Inside a hand jack, this part seals the oil under the ram and ends the stroke at both ends. 3,000 a year.

- Cylinder: honed bore, 45 H8. The cap's lower face is 528 mm above the floor; the ram must travel 440 mm between them.
- Floor: flat, with a 5 mm oil port centred 15.3 mm off the axis. The port must stay open with the jack shut.
- Ram: 32 mm, with an M20 x 1.5 stub 23 mm long below a flat shoulder. Its upper eye can be held with a bar while the joint is tightened.
- Pressure from below: 460 bar. At full stroke the same thrust, 73 kN, lands on the cap.
- Seal: 39 x 3.5 O-ring with a 1.5 mm split backup ring.
- Mineral oil, slow strokes.

The travel fixes the length: 528 - 440 = 88 mm. Continuous-cast iron bar turns cleanly and slides well on a steel bore. Guide, groove and thread are cut in one chucking, so they share an axis.

The guide is 44.9 mm across, which leaves 0.05 mm a side. The groove, 39.3 mm across and 6.2 wide, squeezes the O-ring by about 19%. The backup ring sits above it, on the side away from the pressure, and closes the gap.

A 24 mm boss, 2 mm high, lands on the floor. Its edge stays 0.8 mm inside the oil port, so oil gets under the piston from the first stroke.

Above the guide the body narrows to 40 mm, clear of the bore. The ram's shoulder presses on its top, so the thread doesn't carry the thrust. Two flats there, 36 across and 16 long, take a spanner.

The model, in OpenSCAD:

```openscad
// Piston.

$fn = 96;

BORE = 45;
STROKE = 440;
SHELL_LENGTH = 555;
FLOOR = 50;
SHELL_SEAT = 68;
FINE = 1.5;
CAP_SHOULDER = 45;
CAP_Z = SHELL_SEAT + SHELL_LENGTH - CAP_SHOULDER;
PISTON_LENGTH = CAP_Z - FLOOR - STROKE;
PISTON_FIT = BORE - 0.1;
PISTON_GROOVE = [39.3, 10, 16.2];  // diameter, z from, z to
RAM_THREAD = 20;
RAM_STUB = 23;
PISTON_OUT = [  // diameter, z
    [24, 0],
    [24, 2],
    [PISTON_FIT - 2, 2],
    [PISTON_FIT, 4],
    [PISTON_FIT, 30],
    [40, 33],
    [40, PISTON_LENGTH]
];
PISTON_TAP = RAM_STUB + 3;
PISTON_DRILL = RAM_STUB + 8;
PISTON_FLATS = [36, 16];  // across flats, length

eps = 0.01;

module groove() {
    groove_d = PISTON_GROOVE[0];
    groove_z0 = PISTON_GROOVE[1];
    groove_z1 = PISTON_GROOVE[2];

    translate([0, 0, groove_z0])
        linear_extrude(groove_z1 - groove_z0)
            difference() {
                circle(d = BORE);
                circle(d = groove_d);
            }
}

module body() {
    rotate_extrude()
        polygon([
            [0, 0],
            for (p = PISTON_OUT) [p[0] / 2, p[1]],
            [0, PISTON_LENGTH]
        ]);
}

module ram_hole() {
    translate([0, 0, PISTON_LENGTH - PISTON_DRILL])
        cylinder(d = RAM_THREAD - FINE, h = PISTON_DRILL + eps);
    translate([0, 0, PISTON_LENGTH - PISTON_TAP])
        cylinder(d = RAM_THREAD, h = PISTON_TAP + eps);
}

// spanner flats; the ram is held by a bar through its eye
module flats() {
    for (side = [-1, 1])
        translate([
            -BORE / 2,
            side * (PISTON_FLATS[0] + 10) / 2 - 5,
            PISTON_LENGTH - PISTON_FLATS[1]
        ])
            cube([BORE, 10, PISTON_FLATS[1] + eps]);
}

module piston() {
    difference() {
        body();
        groove();
        ram_hole();
        flats();
    }
}

piston();
```
